This block meters pump oil to a tractor's trailer brake and joins two other valve blocks. Positions in mm from its front, near-side, bottom corner: x back, y across, z up.

- Upper block, z 60 (x/y): pump 59.5/57, solenoid feed 96/43, reduced oil 43.5/43, accumulator 53/23, drains 15/81, 61.5/81, 79.5/21.5, 89.5/80.
- Rear block, x 108.5 (y/z): drain 78/50, solenoid feed 44.5/44.5; 22 mm piston at 76/27 stops here.
- On that axis, a 16 mm steel spool from x 17 to 75, recessed from 35 to 59 with its notches, moves 5 forward: tank shuts after 2, pump opens after 2.5. A 17 mm spring pack follows.
- M20x1.5 cap in front.
- Balls: 11 mm pump check; 6 mm load-sense shuttle; 6 mm accumulator relief.
- Ports, DIN 3852-1: pump, tank, trailer M18x1.5; leak-off M12x1.5; load sense M10x1.
- Bracket: M10 at x 12/96, y 23/99.
- Upper block's screws (x/y): M8 at 9/9, 66/9, 9/101; M6 at 95.5/9, 67.5/103, 88.5/103; 6 mm dowels at 9/30, 78/100.
- Rear block's screws (y/z): M8 at 38/9, 87/9, 38/32, 93/52; 6 mm dowels at 51/9, 63/53.
- 220 bar, -20 to 100 °C oil, 3,000 yearly.

The spool seals by its fit alone, so the block has to grow with it. Ductile iron does. Aluminium would add 11 millionths x 16 mm x 80 K = 0.014 mm of play at 100 °C.

The block is sawn from continuous-cast bar, milled to 108.5 x 110 x 60 mm, drilled, phosphated, and honed to 16 mm H5 for the spool.

Two ring galleries, 9 mm wide, set the timing. The pump gallery ends at x = 32.5, 2.5 mm short of the spool's recess. The tank gallery starts at 57 and overlaps the recess by 2 mm. The two therefore never join.

An 18.5 mm counterbore from behind clears the spring pack. It ends at x = 69.5, 0.5 mm beyond the pack's foremost position.

Passages run square to the faces, so plain drilling reaches them; seven expanding plugs close open ends. Leak-off has its own drillings, away from the tank port, so the trailer's dump cannot push back into the drains.

O-ring pockets in the top are 1.5 mm deep and squeeze a 2 mm cord by 25%.

The part in build123d (millimetres):

```python
"""Lower block."""

from collections import namedtuple
from math import tan, radians
from build123d import *

WIDTH, HEIGHT, JOINT = 110, 119, 60
UPPER_LENGTH, LOWER_LENGTH, REAR_LENGTH = 105, 108.5, 85
REAR_SIDE, REAR_HEIGHT = 29, 68
EDGE = 0.6
BLOCKS = {"upper": ((0, 0, JOINT), (UPPER_LENGTH, WIDTH, HEIGHT)),
          "lower": ((0, 0, 0), (LOWER_LENGTH, WIDTH, JOINT)),
          "rear": ((LOWER_LENGTH, REAR_SIDE, 0), (LOWER_LENGTH + REAR_LENGTH, WIDTH, REAR_HEIGHT))}
FACES = {"front": ((-1, 0, 0), (0, -1, 0)), "back": ((1, 0, 0), (0, 1, 0)), "side": ((0, -1, 0), (1, 0, 0)),
         "far": ((0, 1, 0), (-1, 0, 0)), "top": ((0, 0, 1), (1, 0, 0)), "bottom": ((0, 0, -1), (1, 0, 0))}
PITCH, SPOT, PLUG_HEAD, FLUSH_HEAD = 1.5, 0.5, 5, 3
STUD = 11
LONG_STUD = 14
GLAND, CAP_GLAND = (2.1, 1.25, 2.8), (2.7, 1.5, 3)  # over the thread: lead-in, housing, and its depth, for the cone of ISO 6149
FACE_CORD, FACE_GLAND, FACE_GRIP = 2, 1.5, 0.2  # O-rings between the blocks, gripped by their pockets
STACK_SINK = 19
REAR_SINK = 10
DOWEL_D, DOWEL, DOWEL_IN, DOWEL_PRESS, DOWEL_PLAY = 6, 16, 10, 0.02, 0.03
JET_THREAD = 6
JET_LENGTH = 6
JET_SINK = 0.5
POINT, LEAD = tan(radians(31)), tan(radians(60))  # a 118 degree drill's point and a 30 degree lead-in, by their radius
TIPS = {"drill": POINT, "sink": 1, "seat": 1, "lead": LEAD}
REDUCER = (57, 80)
CAP_THREAD = 30
CAP_STUD = 16
CAP_BORE = 22
REDUCER_D = 12
REDUCER_FLOOR = 23
BRAKE = (76, 27)
LOW_THREAD = 20
BRAKE_D = 16
BRAKE_FRONT = 17
BRAKE_STROKE = 5
P_GALLERY, B_GALLERY, T_GALLERY, GALLERY_D, GALLERY_WIDTH = 28, 43.5, 61.5, 20, 9
PISTON_D = 22
PILOT_D = 16
PISTON_LENGTH = 46.5
M1 = (30, 103)
ADAPTER_THREAD = 22
RELIEF = (45.5, 104)
RELIEF_THREAD = 14
RELIEF_NOSE_D = 11.5
CHECK_SEAT = 7
CHECK_CONE = 9
CHECK_SHORT = 28.5
CHECK_LONG = 36
SHUTTLE, SHUTTLE_FROM, LS_SHUTTLE, LS_FROM = (92, 30), 31, (43.5, 43), 11  # place, and depth of the steel seat's face
SHUTTLE_HOLE = 4
CHAMBER_D = 7.5
CHAMBER = 8
INSERT_THREAD = 10
THERMAL = (53, 23)
THERMAL_STOP = 15.5
THERMAL_BORE = 5.5
THERMAL_FLOOR = 34
PARK, LINE, EARLY = (83.5, 101), (171.5, 52), (134.5, 52)
UNF = 19.05
UNF_PITCH = 1.588
OUTER_PORT = 15.5
WORK_PORT = 29.5
Step = namedtuple("Step", "how d depth extra", defaults=[0])


def drill(d, depth):
    return [Step("drill", d, depth)]


def reamed(d, depth):
    return [Step("flat", round(4 * d - 1) / 4, depth), Step("ream", d, depth - 0.5)]


def lead(d, depth):
    return [Step("lead", d, depth)]


def tapped(d, pitch, depth):
    return [Step("drill", round(d - pitch, 1), depth + 3 * pitch), Step("sink", d + 0.6, 0), Step("tap", d, depth, pitch)]


def stud_hole(d, spot, core, sunk, pitch, length):
    """Spot face, core and thread; the tap goes 1.5 pitches past a stud of this length."""
    return [Step("pocket", spot, sunk), Step("flat", round(d - pitch, 1), sunk + max(core, length + 3 * pitch)),
            Step("tap", d, sunk + length + 1.5 * pitch, pitch)]


def port(d, spot, core=0, pitch=PITCH, length=12):
    """Flat-faced port, DIN 3852-1 form X."""
    return stud_hole(d, spot, core, SPOT, pitch, length) + [Step("sink", d + 0.6, SPOT)]


def sealed(d, spot, core=0, sunk=SPOT, pitch=PITCH, length=STUD, gland=GLAND):
    """Port for a stud with an O-ring in its neck."""
    wide, over, depth = gland
    return stud_hole(d, spot, core, sunk, pitch, length) + [Step("pocket", d + over, sunk + depth)] + lead(d + wide, sunk)


def face_seal(bore):
    return [Step("pocket", bore + 2 * FACE_CORD - FACE_GRIP, FACE_GLAND)]


def dowel_hole(play, length):
    return reamed(DOWEL_D + play, length + 1.5) + [Step("sink", DOWEL_D + 0.6, 0)]


def ball_seat(floor, depth):
    return reamed(CHECK_SEAT, depth) + [Step("seat", CHECK_CONE, floor)]


def insert_hole(face, floor):
    """Thread and shoulder for a shuttle seat, and the ball's chamber under it."""
    return [Step("flat", INSERT_THREAD - 1, face), Step("tap", INSERT_THREAD, face - 1.5, 1), Step("flat", CHAMBER_D, floor)]


def shuttle_hole(face):
    return insert_hole(face, face + CHAMBER) + reamed(SHUTTLE_HOLE, face + CHAMBER + 3)


def jet_hole(floor, depth):
    return drill(JET_THREAD - 1, depth) + [Step("tap", JET_THREAD, floor + JET_SINK + JET_LENGTH + 1.5, 1)]


CAVITY = sealed(UNF, 26, 18.5, pitch=UNF_PITCH) + lead(17, 19) + reamed(15.875, 33) + lead(15.3, 33) + reamed(14.29, 43.5)
SCREWS_M8 = ((9, 9), (66, 9), (9, 101))
SCREWS_M6 = ((95.5, 9), (67.5, 103), (88.5, 103))
SCREWS_REAR = ((38, 9), (87, 9), (38, 32), (93, 52))
DOWELS_TOP, DOWELS_REAR = ((9, 30), (78, 100)), ((51, 9), (63, 53))
MOUNTS = [(x, y) for x in (12, 96) for y in (23, 99)]
LS_CROSS, L_CROSS, TOP_PORTS = (43.5, 46), 79.5, 23
P_RISER, RELIEF_DRAIN, R_LINE, LS_PORT, LS_FLOOR = 59.5, (21, 97), (43, 78.5), (10, 16), 11.5
CROSSINGS = {"P": ((P_RISER, REDUCER[0]), 8, drill(5, 28), jet_hole(FACE_GLAND, 19)),
             "S": ((96, R_LINE[0]), 8, drill(4, 19), jet_hole(FACE_GLAND, 15.5)),
             "spool vent": ((15, 81), 8, drill(4, 27), jet_hole(FACE_GLAND, 12) + drill(4, 28)),  # its orifice damps the brake spool
             "relief L": ((L_CROSS, RELIEF_DRAIN[0] + 0.5), 8, drill(5, 38), drill(5, 17)),
             "spring L": ((T_GALLERY, 81), 8, drill(5, 26.5), drill(5, 10)),
             "park L": ((UPPER_LENGTH - OUTER_PORT, 80), 8, drill(5, 37), drill(6, 29)),
             "R": (LS_SHUTTLE, 12, drill(4, 21), shuttle_hole(LS_FROM) + drill(3, 31)),
             "S2": (THERMAL, 12, drill(4, 19), insert_hole(LS_FROM, THERMAL_STOP) + [Step("flat", THERMAL_BORE, THERMAL_FLOOR)])}
L_LINE, S_LINE, P_LINE = (78, 50), (REAR_SIDE + OUTER_PORT, 44.5), (56, 41)
E_RISER, SL_RISER = 136, 171.5
FR = (37, 30.5)
HOLES = {"upper": {
    "A1": ("top", (TOP_PORTS, 76), port(14, 22, core=17.5)),
    "F1": ("top", (TOP_PORTS, 50.5), port(14, 22, core=17.5)),
    "A2": ("top", (27, 14.5), port(14, 22)),
    "A2 drop": ("top", (27, 17.5), drill(5, 29)),
    "check 1": ("top", (45, 45), sealed(14, 22, CHECK_SHORT) + ball_seat(SPOT + CHECK_SHORT, 40)),
    "check 2": ("side", (47, 78.5), sealed(18, 25, length=LONG_STUD) + lead(14, 19)
                + [Step("flat", 12.5, SPOT + CHECK_LONG)] + ball_seat(SPOT + CHECK_LONG, 56)),
    "relief": ("side", RELIEF, sealed(RELIEF_THREAD, 22, 23) + lead(12.2, 23.5) + reamed(RELIEF_NOSE_D, 31) + drill(5, 42)),
    "F2": ("side", (24.5, 71), port(12, 20) + drill(6, 30)),
    "S2 cross": ("side", (27, 90), sealed(12, 17.3, sunk=FLUSH_HEAD) + drill(6, 30)),
    "bracket": ("side", (81, 84.5), tapped(8, 1.25, 10)),
    "reducer": ("front", REDUCER, sealed(CAP_THREAD, 41, length=CAP_STUD, gland=CAP_GLAND)
                + [Step("flat", CAP_BORE, REDUCER_FLOOR), Step("hone", REDUCER_D, 92)]),
    "M1": ("front", M1, sealed(ADAPTER_THREAD, 30.5) + drill(8, TOP_PORTS)),
    "spring drain": ("front", (83, 86.5), drill(4, T_GALLERY)),
    "PB line": ("front", (91, 76), drill(5, 77)),
    "S2 line": ("front", (29.5, 83), drill(5, 46)),
    "park": ("back", PARK, CAVITY + drill(6, UPPER_LENGTH - TOP_PORTS)),
    "S1 plug": ("back", (35, 104), sealed(18, 25, length=LONG_STUD)),
    "S1 line": ("back", (37, 100.5), drill(6, 81)),
    "reducer plug": ("back", REDUCER, sealed(14, 22)),
    "relief drain": ("back", RELIEF_DRAIN, drill(5, 63)),
    "R line": ("back", R_LINE, drill(4, 60)),
    "S1 cross": ("far", (TOP_PORTS, PARK[1]), drill(7, 78)),
    "spring cross": ("far", (20.8, 86.5), drill(4, 46)),
    "PB": ("far", (50, 76), port(14, 22, core=18.5)),
    "S2 riser": ("bottom", (26, 29.5), drill(5, 29)),
    "PB riser": ("bottom", (UPPER_LENGTH - WORK_PORT, 88.5), drill(5, 39)),
    **{f"{name} up": ("bottom", p, up) for name, (p, _, up, _) in CROSSINGS.items()},
    **{f"dowel hole {p}": ("bottom", p, dowel_hole(DOWEL_PLAY, DOWEL - DOWEL_IN)) for p in DOWELS_TOP},
    **{f"M8 {p}": ("top", p, [Step("flat", 14, STACK_SINK)] + drill(9, 61)) for p in SCREWS_M8},
    **{f"M6 {p}": ("top", p, [Step("flat", 11, STACK_SINK)] + drill(6.6, 61)) for p in SCREWS_M6},
}, "lower": {
    "FR": ("front", FR, port(18, 30) + drill(10, B_GALLERY + 2)),
    "brake": ("front", BRAKE, sealed(LOW_THREAD, 28, BRAKE_FRONT) + [Step("hone", BRAKE_D, 72)]
              + [Step("gallery", GALLERY_D, x + GALLERY_WIDTH / 2, GALLERY_WIDTH) for x in (P_GALLERY, T_GALLERY)]),
    "MFR": ("side", (29.5, FR[1]), sealed(14, 24) + drill(6, FR[0])),
    "LS cross": ("side", LS_CROSS, [Step("flat", 6, 12)] + drill(4, 41)),
    "L cross": ("side", (L_CROSS, 54), drill(6, L_LINE[0])),
    "limiter": ("back", BRAKE, [Step("flat", 18.5, 39)]),
    "L line": ("back", L_LINE, drill(8, 49)),
    "S line": ("back", S_LINE, drill(5, 14)),
    "P line": ("back", P_LINE, drill(8, 79)),
    "thermal drain": ("back", (THERMAL[1], 44), drill(4, LOWER_LENGTH - THERMAL[0])),
    "LS": ("back", LS_PORT, port(10, 16, pitch=1, length=8) + jet_hole(LS_FLOOR, 22) + drill(4, 66)),
    "P": ("far", (P_GALLERY, 45), port(18, 26) + drill(10, 55)),
    "T": ("far", (T_GALLERY, 24), port(18, 26) + drill(8, 30)),
    "L": ("far", (93, 34), port(12, 20) + drill(8, 31)),  # piped to tank on its own, so that the trailer's dump cannot reach it
    "P cross": ("far", (P_GALLERY, 22), drill(8, 53)),  # behind the lifted ball of check 3, which stays guided all round
    "B cross": ("far", (B_GALLERY, BRAKE[1]), drill(8, WIDTH - FR[0])),
    "LS riser": ("bottom", (LS_CROSS[0], LS_PORT[0]), drill(5, LS_CROSS[1])),
    "check 3": ("bottom", (P_GALLERY, P_LINE[0]), sealed(14, 22, CHECK_SHORT, SPOT + PLUG_HEAD)
                + ball_seat(SPOT + PLUG_HEAD + CHECK_SHORT, 44)),  # its plug lies under the mounting face
    **{f"{name} down": ("top", p, face_seal(ring) + down) for name, (p, ring, _, down) in CROSSINGS.items()},
    **{f"dowel {p}": (face, p, dowel_hole(-DOWEL_PRESS, DOWEL_IN))
       for face, places in (("top", DOWELS_TOP), ("back", DOWELS_REAR)) for p in places},
    **{f"M8 thread {p}": ("top", p, tapped(8, 1.25, 17.5)) for p in SCREWS_M8},
    **{f"M6 thread {p}": ("top", p, tapped(6, 1, 12)) for p in SCREWS_M6},
    **{f"rear thread {p}": ("back", p, tapped(8, 1.25, 17.5)) for p in SCREWS_REAR},
    **{f"mount {p}": ("bottom", p, tapped(10, 1.5, 18)) for p in MOUNTS},
}, "rear": {
    "line": ("side", LINE, CAVITY + drill(7, L_LINE[0] - REAR_SIDE)),
    "early": ("side", EARLY, CAVITY + drill(7, L_LINE[0] - REAR_SIDE)),
    "pilot": ("front", BRAKE, face_seal(25) + lead(PISTON_D + 1.5, FACE_GLAND) + reamed(PISTON_D, 30)
              + lead(PILOT_D + 1.5, 30) + reamed(PILOT_D, BRAKE_STROKE + PISTON_LENGTH)),
    "rear L line": ("front", L_LINE, face_seal(10) + drill(8, 64)),
    "rear S line": ("front", S_LINE, face_seal(8) + drill(6, 60)),
    "E riser": ("bottom", (E_RISER, REAR_SIDE + WORK_PORT), drill(5, 47)),
    "E cross": ("far", (E_RISER, 36.5), drill(4, 52)),  # at the bore's crown: air leaves through the early valve
    "SL riser": ("bottom", (SL_RISER, REAR_SIDE + WORK_PORT), drill(5, 47)),
    "SL": ("back", (REAR_SIDE + WORK_PORT, 26), port(14, 22) + drill(6, 23)),
    "Y1": ("back", SHUTTLE, port(14, 22) + shuttle_hole(SHUTTLE_FROM) + drill(3, 70)),
    "Y2": ("far", (123, SHUTTLE[1]), port(14, 22, core=18)),
    # Leads from the shuttle to the piston along the crowns of both chambers
    "bleed": ("far", (158, 33.5), [Step("flat", 7, 11), Step("tap", 8, 9, 1)] + drill(3, 32)),
    **{f"dowel hole {p}": ("front", p, dowel_hole(DOWEL_PLAY, DOWEL - DOWEL_IN)) for p in DOWELS_REAR},
    **{f"rear screw {p}": ("back", p, [Step("flat", 14, REAR_SINK)] + drill(9, REAR_LENGTH + 2)) for p in SCREWS_REAR},
}}
BLOCK_OF = {name: block for block in HOLES for name in HOLES[block]}


def mouth(name):
    """The plane of a hole's mouth, z outward."""
    face, place, _ = HOLES[BLOCK_OF[name]][name]
    way, right = FACES[face]
    axis = [abs(v) for v in way].index(1)
    origin = list(place)
    origin.insert(axis, BLOCKS[BLOCK_OF[name]][way[axis] > 0][axis])
    return Plane(tuple(origin), x_dir=right, z_dir=way)


def inside(name, depth, turn=0):
    return mouth(name).location * Location((0, 0, -depth), (0, 0, turn))


def hole_shape(steps):
    with BuildPart() as p:
        with BuildSketch(Plane.XZ):
            for how, d, depth, extra in steps:
                r, top = d / 2, extra - depth if how == "gallery" else 1
                tip = TIPS.get(how, 0) * r
                Polygon((0, -depth - tip), (r, -depth), (r, top), (0, top), align=None)
        revolve(axis=Axis.Z)
    return p.part


block = "lower"

low, high = map(Vector, BLOCKS[block])
holes = [inside(name, 0) * hole_shape(steps) for name, (_, _, steps) in HOLES[block].items()]
with BuildPart() as p:
    with Locations(low):
        Box(*(high - low), align=Align.MIN)
    chamfer(p.edges(), EDGE)
    add(holes, mode=Mode.SUBTRACT)

result = p.part
```
